A planetary gearbox in a robot's flipper drive ends in a rotating output face on one thin ball bearing. This part holds that bearing and closes the gearbox. Zero is the ring gear's outer face; outward is positive.

- The ring gear is 44 mm across and has a spigot 31.9 mm in diameter and 1 mm high.
- The bearing, 25 × 32 × 4 mm, sits on the spigot's end, from +1 to +5. Its outer ring must be held both ways.
- At radius 19 there are four M3 screw positions at 45°, 135°, 225° and 315°, and two 2.5 mm dowels at 0° and 180° that stand out to +5.5. The screws' button heads are 1.65 mm high and 5.7 mm wide.
- A rotating hub, 27.2 mm across, starts at +5 and widens to 44 mm at +8.
- A rotating pulley surrounds everything with a 52 mm bore up to +6.
- End thrust: 142 N either way.
- 200 pieces a year.

The bearing's outer ring is trapped between the ring gear's spigot and a lip on this cap, so it needs no snap ring. The lip is 1 mm thick and reaches 1 mm inward. At 142 N its root sees 142 / (π × 32 × 1) = 1.4 MPa in shear. Its 29.98 mm opening clears the rotating hub by 1.4 mm.

The seat is 31.98 mm for a light press. It is turned in the first chucking from 6061 bar; the holes are then drilled and reamed.

Length is the tight dimension. At 6 mm the cap covers the dowels' 5.5 mm and leaves 2 mm before the rotating part. Button heads take 1.65 mm of that, so 0.35 mm stays free.

The 44 mm outside matches the ring gear. At radius 19 the 3.4 mm screw holes leave about 1.3 mm of wall on both sides.

The part in CadQuery (millimetres):

```python
"""Actuator cap."""

import cadquery as cq

LEAD_IN = 0.4
LIP_LEAD_IN = 0.25
CLEARANCE = {2.5: 2.9, 3: 3.4, 4: 4.5, 5: 5.5}
FACE_BEARING = (25, 32, 4)
CASE_D = 44
CASE_BOLT_R = 19
CAP_L = 6


def housing_d(bearing):
    """The N7 seat of a bearing's outer ring."""
    return round(bearing[1] - (0.02 if bearing[1] < 35 else 0.03), 2)


outside = housing_d(FACE_BEARING)
case_r, seat_r, lip_r = CASE_D / 2, outside / 2, outside / 2 - 1

cap = (
    cq.Workplane("XZ")
    .polyline(
        [
            (seat_r, LEAD_IN),
            (seat_r + LEAD_IN, 0),
            (case_r - LEAD_IN, 0),
            (case_r, LEAD_IN),
            (case_r, CAP_L - LEAD_IN),
            (case_r - LEAD_IN, CAP_L),
            (lip_r + LIP_LEAD_IN, CAP_L),
            (lip_r, CAP_L - LIP_LEAD_IN),
            (lip_r, CAP_L - 1 + LIP_LEAD_IN),
            (lip_r + LIP_LEAD_IN, CAP_L - 1),
            (seat_r, CAP_L - 1),
        ]
    )
    .close()
    .revolve(360, (0, 0), (0, 1))
    .faces(">Z")
    .workplane(origin=(0, 0, CAP_L))
    .polarArray(CASE_BOLT_R, 45, 360, 4)
    .hole(CLEARANCE[3])
    .polarArray(CASE_BOLT_R, 0, 360, 2)
    .hole(2.5)
)

result = cap
```
